- Closes the oil sump under a small turbomolecular vacuum pump and carries the oil cup. It comes off for service every three years or so, with the pump still on its chamber.
- Heights run up from the base's underside. The base has a 70 mm recess up to 3 mm, a 53.5 mm step up to 4.5 mm, then a 32 mm sump bore.
- A 48 x 2 mm O-ring lies in the 53.5 mm step and is squeezed to 1.5 mm.
- The shoulder at 3 mm has three M3 threads on a 61 mm circle, at 0, 120 and 240°.
- A 4.5 mm balancing passage opens at 4.5 mm height, 21 mm from the axis at 90°. It must be shut off from the sump.
- The oil cup, 31.4 mm across, rests at 5.4 mm. Its pull rib, 18 x 1.5 mm, hangs 2.7 mm below that.
- Inside: up to 4 mbar. Outside: room air.
- 1,500 a year.

The cover has to seal, hold up the cup and come off easily. It is turned from 6061 as three steps.

- **69.7 mm flange, 3 mm thick.** It seats metal to metal on the shoulder, which sets the O-ring's squeeze at 25%. Air presses it on with about 0.1 x π/4 x 53.5² = 225 N, so three countersunk M3 screws only have to compress the ring. Their heads stay flush.
- **48 mm step.** Air pushes the O-ring inward, and this step backs it. It also covers the balancing passage, leaving 0.05 mm.
- **31.9 mm top step.** It centres the cover in the sump bore and supports the cup's edge. A 22 mm pocket, 3 mm deep, clears the rib by 0.3 mm below.

The floor under the pocket is 2.4 mm. Even a plain 2.4 mm disc across the whole 53.5 mm would see only 1.24 x 0.1 x 26.75² / 2.4² = 15 MPa.

Two M3 jacking threads at 90 and 270° push against solid shoulder and free a stuck seal.

The part in CadQuery (millimetres):

```python
"""Bottom cover."""

import cadquery as cq

EDGE = 0.2  # broken edges
SLIP = 0.05
M3_D = 3
M3_CLEAR = 3.4
M3_SINK = 6.8
GLAND = 1.5
LID_D = 70
LID_T = 3
LID_TOP = 5.4
LID_CIRCLE = 61
LID_SCREWS = 3
LID_SEAL_D = 48
JACKS, JACK_AT, POCKET_D, POCKET_DEPTH = 2, 90, 22, 3  # the cover's jacking threads, and its room for the oil cup's rib
SUMP_D = 32

# The middle step backs the O-ring and covers the balancing passage.
cover = (
    cq.Workplane("XY")
    .circle((LID_D - 0.3) / 2)
    .extrude(LID_T)
    .faces("|Z")
    .edges()
    .chamfer(EDGE)
    .faces(">Z")
    .workplane()
    .circle(LID_SEAL_D / 2)
    .extrude(GLAND - SLIP)
    .faces(">Z")
    .edges()
    .chamfer(EDGE)
    .faces(">Z")
    .workplane()
    .circle(SUMP_D / 2 - SLIP)
    .extrude(LID_TOP - (LID_T + GLAND - SLIP))
    .faces(">Z")
    .edges()
    .chamfer(EDGE)
)

cover = (
    cover.faces("<Z")
    .workplane()
    .polarArray(LID_CIRCLE / 2, 0, 360, LID_SCREWS)
    .cskHole(M3_CLEAR, M3_SINK, 90)
)
cover = (
    cover.faces("<Z")
    .workplane()
    .polarArray(LID_CIRCLE / 2, JACK_AT, 360, JACKS)
    .hole(M3_D)
)
cover = cover.faces(">Z").workplane().hole(POCKET_D, POCKET_DEPTH)

result = cover
```
